- Holds a safety laser scanner level behind a slot in a mobile robot's front, with a depth camera under it. 60 a year, indoors.
- Datum: centreline x = 0, robot's front face y = 0, top of the steel floor plate z = 0.
- Scanner: 106 mm square, 0.8 kg, centred at y = 62, underside at z = 87. M4 screws come down through it at x = ±44, y = 18 and 92.
- Camera: 165 × 30 × 38 mm high, 0.3 kg, centred at y = 22, lens axis at z = 63 ± 2. M4 threads in its top at x = ±72.
- A docking receiver on the floor has screws at (±24, 54), driven from above.
- Leads from camera and receiver run rearward at about z = 48.
- The floor plate is notched back to y = 40; a cross rail starts at y = 143.

Both sensors hang on one piece, so the shape is an inverted L: a table at the scanner's height and one wall behind, welded to the floor plate. The wall's rear face lies at y = 118, between the notch and the cross rail, and leaves the front open for camera and receiver.

It is laser cut and bent from 5 mm S235. The sensors weigh only 1.1 kg. The thickness takes the scanner's M4 threads in the table itself, and puts the camera's lens axis at z = 63. The table is 190 mm wide, enough for the camera's screws at ±72, which pass down through clearance holes.

Two 12 mm holes over the receiver's screws let a driver through, so the receiver can be changed with the bracket in place. They are covered once the scanner is on. A 120 × 36 mm window in the wall, centred at z = 38, lets the leads run straight back.

The model, in CadQuery:

```python
"""Scanner bracket. Here z = 0 is the ground; the top of the floor plate, the brief's datum, lies at z = 138."""

import cadquery as cq

CLEAR = {2.5: 2.9, 3: 3.4, 4: 4.5, 5: 5.5, 6: 6.6, 8: 9, 10: 11}  # ISO 273 medium


def grid_points(across, along):
    return [(i * across / 2, k * along / 2) for i in (-1, 1) for k in (-1, 1)]


SCANNER_Y = 62
SCANNER_Z = 225
SCANNER_SCREWS = 88
FLOOR_Z = 128
FLOOR_T = 10
FLOOR_TOP = FLOOR_Z + FLOOR_T
BRACKET_W, BRACKET_T, BRACKET_Y, BRACKET_WINDOW = 190, 5, (9, 118), (120, 36)
CAMERA_SCREW_X = 72
DOCK_SCREW = (24, 54)


def shifted(points, by):
    return [(x + by[0], y + by[1]) for x, y in points]


DOCK_SCREWS = [(side * DOCK_SCREW[0], DOCK_SCREW[1]) for side in (-1, 1)]

SCANNER_HOLES = shifted(grid_points(SCANNER_SCREWS, SCANNER_SCREWS - 14), (0, -7))
SCANNER_BOLTS = shifted(SCANNER_HOLES, (0, SCANNER_Y))
DRIVER_HOLE = 12  # over the screws of the docking receiver
CAMERA_BOLTS = [(side * CAMERA_SCREW_X, 22) for side in (-1, 1)]
BRACKET_WINDOW_Z = 176

(front, back), t = BRACKET_Y, BRACKET_T

# bent strip, inner bend radius t
bracket = (
    cq.Workplane("YZ")
    .moveTo(front, SCANNER_Z)
    .lineTo(back - 2 * t, SCANNER_Z)
    .tangentArcPoint((back, SCANNER_Z - 2 * t), relative=False)
    .lineTo(back, FLOOR_TOP)
    .lineTo(back - t, FLOOR_TOP)
    .lineTo(back - t, SCANNER_Z - 2 * t)
    .tangentArcPoint((back - 2 * t, SCANNER_Z - t), relative=False)
    .lineTo(front, SCANNER_Z - t)
    .close()
    .extrude(BRACKET_W / 2, both=True)
)

window = (
    cq.Workplane("XZ", origin=(0, back, BRACKET_WINDOW_Z))
    .placeSketch(cq.Sketch().rect(*BRACKET_WINDOW).vertices().fillet(8))
    .extrude(t)
)
bracket = bracket.cut(window)

for points, d in ((SCANNER_BOLTS, 4), (CAMERA_BOLTS, CLEAR[4]), (DOCK_SCREWS, DRIVER_HOLE)):
    bracket = (
        bracket.faces(">Z")
        .workplane(origin=(0, 0, SCANNER_Z))
        .pushPoints(points)
        .hole(d, t)
    )

result = bracket
```
